- Purpose: guide the lead of the last motor across a robot's tilting wrist joint. The lead, 8 mm across, lies in a turn and a half round the joint axis and winds and unwinds as the joint moves ±115 degrees.
- Datum: a shoulder in the tilting body, square to the joint axis; heights run outward from it.
- Seat: 60 mm bore on the shoulder, with a 55 mm hole below it. A round notch of 6 mm diameter is centred 29 mm from the axis.
- A bearing covers the seat from 4.5 mm up. Its outer ring turns with the body; its inner ring, up to 55 mm diameter, stands still.
- A fixed hollow shaft of 42 mm bore reaches from 4.5 to 28.5 mm. A cover lies at 60.3 mm.
- The lead's moving end must be held about 50 mm up, then pass down the middle to the motor.
- Dry, inside covers. 400 a year.

The lead must not rub on the fixed shaft, so a thin drum that turns with the tilting body lines it. I print it in PA12 powder: it is smooth enough for the lead, and 400 a year of this shape do not justify a mould.

The drum is 40 mm outside with a 2 mm wall, 1 mm clear of the 42 mm bore. It is 57 mm long, so 28.5 mm stands beyond the shaft for the lead to wind on, and 3.3 mm remains to the cover.

The foot is a 59.4 mm flange, held under the bearing with 0.5 mm of play. Its rim is 4 mm high, facing the outer ring; inside that it slopes down to 2.5 mm, to keep clear of the still inner ring. A 5.4 mm round lug in the seat's notch stops it turning. The lug reaches 1.2 mm in under the inner ring, and at the rim's 4 mm it would rub there when the guide lifts through its play. So it is only 2.5 mm high, which leaves 1.5 mm to the ring even then.

A 30 mm wide notch in the free end lets the lead cross into the bore. A 10 x 3 mm slot just below takes the tie that holds it.

The model, in FreeCAD:

```python
"""Cable guide. It turns with the tilting body, lines the fixed hollow shaft, and is the drum on which the last motor's lead winds; the lead is tied in its notch"""

import math
import FreeCAD as App
import Part
from FreeCAD import Vector


def polar(r, angle):
    return r * math.cos(math.radians(angle)), r * math.sin(math.radians(angle))


def level(z, x=0, y=0, turn=0):
    return App.Placement(Vector(x, y, z), App.Rotation(Vector(0, 0, 1), turn))


def spin(profile):
    """Revolves (radius, height) corners about Z; a third number is that corner's radius."""
    runs = []
    for before, corner, after in zip(profile[-1:] + profile[:-1], profile, profile[1:] + profile[:1]):
        p = Vector(corner[0], 0, corner[1])
        if len(corner) == 2:
            runs.append([p])
            continue
        # These corners are square
        radius = corner[2]
        a = (Vector(before[0], 0, before[1]) - p).normalize() * radius
        b = (Vector(after[0], 0, after[1]) - p).normalize() * radius
        runs.append([p + a, p + (a + b) * (1 - math.sqrt(0.5)), p + b])
    edges = []
    for run, after in zip(runs, runs[1:] + runs[:1]):
        if len(run) == 3:
            edges.append(Part.Arc(*run).toShape())
        edges.append(Part.LineSegment(run[-1], after[0]).toShape())
    return Part.Face(Part.Wire(edges)).revolve(Vector(0, 0, 0), Vector(0, 0, 1), 360)


def pad(place, w, h, r, depth, out, z):
    """A block with round corners, reaching inwards along the place's x from out; z is its middle."""
    block = Part.makeBox(depth, w, h, Vector(out - depth, -w / 2, z - h / 2))
    block = block.makeFillet(r, [e for e in block.Edges if e.BoundBox.XLength > depth / 2])
    return block.transformed(place.toMatrix())


GUIDE_RIM = (60, 4)
GUIDE_LUG = 6
GUIDE_D, GUIDE_WALL, GUIDE_L, GUIDE_NOTCH = 40, 2, 57, level(45, *polar(19, 45), 45)

(rim, thick), outer, inner = GUIDE_RIM, GUIDE_D / 2, GUIDE_D / 2 - GUIDE_WALL
guide = spin([(inner, 0), (rim / 2 - 0.3, 0), (rim / 2 - 0.3, thick), (rim / 2 - 2.3, thick), (rim / 2 - 3.3, 2.5), (outer, 2.5), (outer, GUIDE_L, 0.6), (inner, GUIDE_L, 1.2)])
lug = Part.makeCylinder((GUIDE_LUG - 0.6) / 2, 2.5, Vector(rim / 2 - 1, 0, 0))  # lower than the rim, as it reaches in under the still inner ring
guide = guide.fuse(lug).removeSplitter()
guide = guide.cut(pad(GUIDE_NOTCH, 30, 40, 5, 16, 2, 20))
guide = guide.cut(pad(GUIDE_NOTCH, 10, 3, 1, 16, 2, -4.5))

result = guide.removeSplitter()
Part.show(result)
```
